- Function: lets a suction cup tilt and give way as it lands on goods in a tote.
- Datum: the shoulder of the collar above. Below it a neck of 36 mm diameter runs down 10 mm; a 7 mm wide ear clamp closes round it.
- The cup's socket is 39.6 mm in diameter and 4 mm deep. Its floor is 55 mm below the datum.
- A rigid sleeve of 28.8 mm diameter stands inside, down to 32 mm below the datum.
- Pull: 5 kg of goods at 1.4 g, 69 N. Vacuum inside: 32 kPa.
- It meets card dust and edges, and flexes at every pick.
- Needed: 100 a year, plus spares.

Both ends are fixed by what they fit, so the choice lies in the folds between them. There are four, each 9 mm long and, with its bends rounded, 3.1 mm deep from crest to root. The wall is 2 mm measured radially, and 1.4 mm at crests and roots. The roots leave 4.4 mm round the inner sleeve.

The top is 35.6 mm inside, so it stretches slightly onto the 36 mm neck before the clamp closes. The lower end is a plain 39.6 mm tube that is glued into the cup's socket.

The smallest section, at the folds' roots, has 174 mm² of rubber, so 69 N stresses it to 0.40 MPa in plain tension. The pull also bends the folds, as it runs up to 1.5 mm beside the middle of their wall: 69 N round a 42 mm circle is 0.52 N/mm, which makes 0.8 N mm per mm, and in a 1.4 mm wall about 2.4 MPa. Together that is 2.8 MPa, and NBR tears at 10 MPa or more.

It is moulded in NBR between two halves round a mandrel. To come off, the 35.6 mm neck must pass over the mandrel's 43.8 mm crests, a stretch of 23%, which this rubber allows. Deeper folds would make stripping harder. In a sharp crease, rubber that flexes at every pick soon cracks. So each crease is rounded, to 1 mm on the inside of the bend and 2.4 mm on the outside, which keeps the wall there as thick as the folds' flanks, 1.4 mm. Flexing life is still to be tested.

The part in build123d (millimetres):

```python
"""Bellows. z points up; the shoulder of the collar above is at z = -368."""

from build123d import *

TIP_Z = (-368, -348)
NECK_D = 36
CUP_Z = (-435, -419)
BENDS = 1, 2.4  # radii on the inside and the outside of each bend, so that the rubber doesn't crack there
WAY = {"x": Vector(1, 0, 0), "y": Vector(0, 1, 0), "z": Vector(0, 0, 1)}


def across(axis, at):
    """The sketch plane square to an axis: its coordinates are the other two, in the order x, y, z."""
    return Pos(WAY[axis] * at) * Location({"x": Plane.YZ, "y": Plane.XZ, "z": Plane.XY}[axis])


def bellows_bore():
    top, neck = TIP_Z[0], NECK_D / 2 - 0.2
    return [(neck, top)] + [(neck + 4.5 * (k % 2), top - 10 - 4.5 * k) for k in range(9)] + [(neck, CUP_Z[1] - 4)]


def bellows_section():
    """The wall's section with its bends rounded: x is the radius, y the height."""
    bore, outside = bellows_bore(), [(r + 2, z) for r, z in bellows_bore()]
    face = Face(Wire.make_polygon(bore + outside[::-1]))
    # a crest has the inside of its bend on the bore, a root on the outside
    for radius, bends in zip(BENDS, (bore[2:-1:2] + outside[1:-1:2], bore[1:-1:2] + outside[2:-1:2])):
        face = face.fillet_2d(radius, [v for v in face.vertices() if any((v.center() - Vector(*bend)).length < 0.01 for bend in bends)])
    return face


with BuildPart() as p:
    revolve(bellows_section().moved(across("y", 0)), Axis.Z)

result = p.part
```
